To keep a drone's folding arm open without rattle, a sprung pin 11 mm from the pivot drops from the arm into the nylon fork below it, and must hold 0.15 N·m about the pivot, which is 14 N at the pin. Measured down from the arm's underside, the fork's seat starts at 0.3 mm, narrows with a flank slope of 0.5 in 2.8 to about 5 mm across at 1.9 mm, then opens into a fingertip dish down to 3 mm; it is 0.4 mm wider toward the arm's stop. The arm's blind bore is 6.2 mm wide and 8.6 mm deep, and the pin must push in flush against a spring of 3.6 mm outside diameter, 10 mm free length, 1.14 N/mm and 3.2 mm solid height; on folding, the swing itself should finish pushing the pin in, and 200 are needed a year.

Play at 11 mm grows many times over at the end of an arm, so the pin wedges instead of merely fitting. Its 6 mm shank tapers to 5 mm over 2.8 mm, matching the seat. The 14 N load tries to push it out with 14 x 0.18 = 2.5 N; the spring gives 3.1 N as fitted and about 2.4 N once the pin has wedged in, so friction on the flank has to help.

The pin is 8.6 mm long, equal to the bore, so it goes in flush. Released, it stands out 3 mm. A pocket 4 mm wide and 4.3 mm deep in its top swallows the whole spring when pushed, still above its solid height.

The nose is a rounded cone sloping at 30 degrees. Once a finger has lifted the taper clear, the seat's edge cams the pin in the rest of the way.

It is turned from C360 brass, which cuts cleanly and slides on nylon without rusting, and tumbled to take off burrs.

The part in build123d (millimetres):

```python
"""Lock pin. Its nose is at z = 0, the spring's pocket at the top."""

import math
from build123d import *

LEAD_IN = 0.3
LOCK_D = 6
LOCK_TIP_D = 5
LOCK_LENGTH = 8.6
LOCK_TAPER = 2.8
LOCK_RAMP, LOCK_NOSE_R = 30, 2  # the nose is a rounded cone: the fingertip lifts the taper clear, and the arm's swing cams the pin on in
LOCK_RAMP_FOOT = (LOCK_NOSE_R * math.sin(math.radians(LOCK_RAMP)), LOCK_NOSE_R * (1 - math.cos(math.radians(LOCK_RAMP))))
LOCK_NOSE = LOCK_RAMP_FOOT[1] + (LOCK_TIP_D / 2 - LOCK_RAMP_FOOT[0]) * math.tan(math.radians(LOCK_RAMP))
LOCK_POCKET_D, LOCK_POCKET = 4, 4.3

with BuildPart() as part:
    with BuildSketch(Plane.XZ):
        with BuildLine():
            Polyline(LOCK_RAMP_FOOT, (LOCK_TIP_D / 2, LOCK_NOSE), (LOCK_D / 2, LOCK_NOSE + LOCK_TAPER), (LOCK_D / 2, LOCK_LENGTH - LEAD_IN),
                (LOCK_D / 2 - LEAD_IN, LOCK_LENGTH), (0, LOCK_LENGTH), (0, 0))
            TangentArc((0, 0), LOCK_RAMP_FOOT, tangent=(1, 0))
        make_face()
    revolve(axis=Axis.Z)
    with Locations((0, 0, LOCK_LENGTH)):
        Hole(LOCK_POCKET_D / 2, LOCK_POCKET)

result = part.part
```
